On a checkweigher, a light beam across the weighing belt tells when a piece is wholly on it. Each end of the beam needs a post on the fixed deck; 120 posts a year.

Datum: deck surface, midway between the post's two M5 threads, which are 22 mm apart along the belt. "Out" means away from the belt.

- Belt surface 250 mm above the deck; beam adjustable at least from 5 to 40 mm above the belt
- Sensor: 11 mm wide, 31 mm high, 21 mm deep toward the belt; two M3 threads in its back, 20 mm apart vertically; beam 8 mm above its middle
- The weighing conveyor reaches 2 mm out from the datum and must never be touched
- A cover's lip begins 46 mm out
- A 10 N nudge at the top should move it less than 2 mm
- Wet food room

Stiffness decides this post, since it is some 300 mm tall and fixed only at its foot. It is laser-cut from 5 mm stainless 304 and bent once into an L. A 10 N nudge at the top moves it about 1.6 mm, the bending of its foot included; stiffness goes with the cube of thickness, so 3 mm sheet would move 4.6 times as far.

The sensor's mounting face lies 28 mm out from the screws. The sensor's front then clears the weighing conveyor by 5 mm, and the post's back stays 13 mm inside the cover's lip.

The lower part is 40 mm wide, to take both foot screws. Above 201 mm it narrows to 14 mm, enough for the 11 mm sensor. One upright slot, 3.6 mm wide with 66 mm of travel, takes both M3 screws and sets the beam from 2 to 48 mm above the belt.

The part in CadQuery (millimetres):

```python
"""Eye post. Z is up from the floor and Y is out from the belt's centre line; the brief's datum is at (0, 145, 478)."""

import cadquery as cq

PAIR = (-1, 1)
THICK = 3
TUBE_D = 50
HOOP_Z = 450
PANEL_Z = (445, 679)
BASE_Z = HOOP_Z + TUBE_D / 2
DECK_Z = BASE_Z + THICK
POST_Y = 178
POST_T = 5
POST_TOP = 786
POST_SCREW = (11, 145)

front, foot_top = POST_Y - POST_T, DECK_Z + POST_T

# Folded strip: a foot on the deck and an upright
piece = (
    cq.Workplane("YZ")
    .polyline([
        (POST_SCREW[1] - 12, DECK_Z),
        (POST_Y, DECK_Z),
        (POST_Y, POST_TOP),
        (front, POST_TOP),
        (front, foot_top),
        (POST_SCREW[1] - 12, foot_top),
    ])
    .close()
    .extrude(20, both=True)
    .edges(cq.selectors.NearestToPointSelector((0, front, foot_top)))
    .fillet(POST_T)
    .edges(cq.selectors.NearestToPointSelector((0, POST_Y, DECK_Z)))
    .fillet(2 * POST_T)
)

# Narrow upper part with rounded top corners
sides = (
    cq.Workplane("XZ", origin=(0, POST_Y, (PANEL_Z[1] + POST_TOP) / 2))
    .pushPoints([(s * (7 + 20) / 2, 0) for s in PAIR])
    .rect(20 - 7, POST_TOP - PANEL_Z[1])
    .extrude(POST_T)
)
piece = piece.cut(sides).edges("|Y and >Z").fillet(5)

# Upright slot
slot = (
    cq.Workplane("XZ", origin=(0, POST_Y, POST_TOP - 41))
    .slot2D(66 + 3.6, 3.6, 90)
    .extrude(POST_T)
)

# Screw holes in the foot
screws = (
    cq.Workplane("XY", origin=(0, 0, DECK_Z))
    .pushPoints([(s * POST_SCREW[0], POST_SCREW[1]) for s in PAIR])
    .circle(5.5 / 2)
    .extrude(POST_T)
)

result = piece.cut(slot).cut(screws)
```
